Please close the gap behind each wheel of our indoor robot, so that cooling air stays in the body and lint stays out. Four per robot, 80 a year.

Distances x run from the robot's centre along the axle, y sideways from the axle, z up from the ground. The sheet-metal wheel housing has its back face at x = 217, its sides at y = ±66, its roof at z = 131, and the floor plate at z = 17. Folds with a 2 mm inner radius join the back to sides and roof. An opening in the back, 103 wide and up to z = 111, lets the drive through. Beside it, at y = ±57 and z = 74, the back has two 3.4 mm holes for M3 screws from behind.

The drive's front face is at x = 220, 48 wide and from z = 20 to 88. The wheel's rollers start at x = 224.5, and the heads of five screws, 28 mm from the axle, reach x = 224. Between drive and wheel turns a 19 mm hub nose at z = 60. Drive and wheel move 5 mm up and 1.5 mm down. The housing is lowered over the finished drive with your part already in it. There is no load but air pressure.

Only 4 mm lies between the drive's face and the wheel's screw heads, and both move. The part is a thin screen in that space: a 1.2 mm skin from x = 221 to 222.2, which leaves 1 mm to the drive, 1.8 mm to the screw heads and 2.3 mm to the rollers.

A rim 4 mm wide runs up the sides and across the top, and stands back to the housing at x = 217. It stiffens the skin and seals round the opening. Its rear edges are rounded to 2 mm to sit in the folds, and the outline has 0.3 mm of play.

The hub nose needs a slot that is open at the bottom, since the part comes down over it. It is 22 mm wide and ends at z = 76, which leaves 1.5 mm above the nose at full travel. Below the nose the slot stays open. The drive's face covers it from 1 mm behind, down to z = 20, so each wheel still leaks through about 225 mm²: 125 mm² round the slot's edge, 33 mm² through the 0.3 mm of play under the skin, and 66 mm² under the drive, which becomes 176 mm² at full travel. In this the part misses the brief. The body's fan blows air out there, which holds lint back only while it runs. So the fan must run whenever the wheels turn, and deliver the lost air on top of what the cooling needs.

Two 10 mm bosses at y = ±57 fit between the opening and the sides and take M3 inserts. Thin skin, rim and bosses in one piece suit powder printing in PA12 at 80 a year.

CAD program (FreeCAD, mm):

```python
"""Well baffle. Shuts the well's arch and corners between bracket and wheel, so that the cooling air goes to the motors and no lint comes in. It goes down over the hub's nose with the well."""

import FreeCAD as App
import Part
from FreeCAD import Vector

INSERT_L = {3: 5, 4: 6}
SKIRT_Z = 13
WALL_H = 120
BASE_Z = 17
DECK_Z = SKIRT_Z + WALL_H
THIN = 2
WELL_BACK = 216
WELL_SIDE = 67
BAFFLE_T, BAFFLE_GAP, BAFFLE_FIT, BAFFLE_RIM = 1.2, 1, 0.3, 4
BAFFLE_SCREWS, BAFFLE_BOSS_D = [(-57, 74), (57, 74)], 10  # across, height
WHEEL_R = 60
NOSE_D = 19
DRIVE_END = 220
BAFFLE_FACE = DRIVE_END + BAFFLE_GAP + BAFFLE_T
BUMP = 5
DOWN = Vector(0, 0, -1)
INWARD = App.Rotation(Vector(0, 1, 0), -90)
BAFFLE_HOLES = [App.Placement(Vector(WELL_BACK + THIN / 2, y, z), INWARD) for y, z in BAFFLE_SCREWS]


def insert_hole(size):
    """The hole for a heat-set insert, down from z = 0, with room for the screw's tip."""
    return Part.makeCylinder((size + 1) / 2, INSERT_L[size] + 2, Vector(0, 0, 0), DOWN)


back, half, low, high = WELL_BACK + THIN / 2, WELL_SIDE - THIN / 2 - BAFFLE_FIT, BASE_Z + BAFFLE_FIT, DECK_Z - THIN - BAFFLE_FIT
depth = BAFFLE_FACE - back

baffle = Part.makeBox(depth, 2 * half, high - low, Vector(back, -half, low))
bends = [e for e in baffle.Edges if e.CenterOfMass.x < back + 0.01 and e.CenterOfMass.z > low + 0.01]
baffle = baffle.makeFillet(THIN, bends)  # into the well's bends
inner = half - BAFFLE_RIM
baffle = baffle.cut(Part.makeBox(depth - BAFFLE_T, 2 * inner, high - low - BAFFLE_RIM, Vector(back, -inner, low)))

boss = Part.makeCylinder(BAFFLE_BOSS_D / 2, depth, Vector(0, 0, 0), DOWN)
baffle = baffle.multiFuse([boss.transformed(p.toMatrix()) for p in BAFFLE_HOLES]).removeSplitter()
for p in BAFFLE_HOLES:
    baffle = baffle.cut(insert_hole(3).transformed(p.toMatrix()))

nose_r = (NOSE_D + 3) / 2
slot = Part.makeBox(depth, 2 * nose_r, WHEEL_R + BUMP, Vector(back, -nose_r, 0))
slot = slot.fuse(Part.makeCylinder(nose_r, depth, Vector(back, 0, WHEEL_R + BUMP), Vector(1, 0, 0))).removeSplitter()
baffle = baffle.cut(slot)

result = baffle.removeSplitter()
Part.show(result)
```
